- Ornament: the short stack on a lantern's roof, as on old gas lanterns. No smoke or air passes through it.
- It stands on a flat plate, centred on the lantern's axis, and carries a domed aluminium cap, 70 mm across and 1.2 mm thick, to which it is joined for good.
- The dome's inside has a radius of 48.3 mm, and its highest point is 55 mm above the plate.
- A 12 mm post on the axis, inside the stack, takes the screw that holds the cap down.
- Around it, a cord fitting on the plate comes within 40 mm of the axis.
- The cap should overhang enough to throw drips clear. Damp air. 3,000 a year.

As it carries only the cap, a piece of stock tube will do: 6063-T6 aluminium, 50 mm across with a 1.5 mm wall, sawn square and deburred. No tooling is needed, and it welds to the cap.

The 50 mm diameter leaves the cap an overhang of 10 mm all round and stays 15 mm clear of the cord fitting. The post has ample room inside.

The length follows from the dome. At a radius of 25 mm the dome's inside lies 48.3 − √(48.3² − 25²) = 7.0 mm below its top, so the tube is 55 − 7.0 = 48.0 mm long. It meets the dome with its outer edge, which gives the weld a continuous line without shaping the end.

The part in CadQuery (millimetres):

```python
"""Chimney."""

from math import sqrt
import cadquery as cq

ROOF_Z = 402
CHIMNEY_D, CAP_D, CAP_RISE, CAP_Z = 50, 70, 14.5, 457
CHIMNEY_WALL = 1.5
SPUN_T = 1.2
CAP_R = (CAP_D**2 / 4 + CAP_RISE**2) / (2 * CAP_RISE) - SPUN_T  # inside of the dome
CHIMNEY_H = CAP_Z - CAP_R + sqrt(CAP_R**2 - CHIMNEY_D**2 / 4) - ROOF_Z
outside = CHIMNEY_D
bore = CHIMNEY_D - 2 * CHIMNEY_WALL
length = CHIMNEY_H

result = cq.Workplane("XY").circle(outside / 2).circle(bore / 2).extrude(length)
```
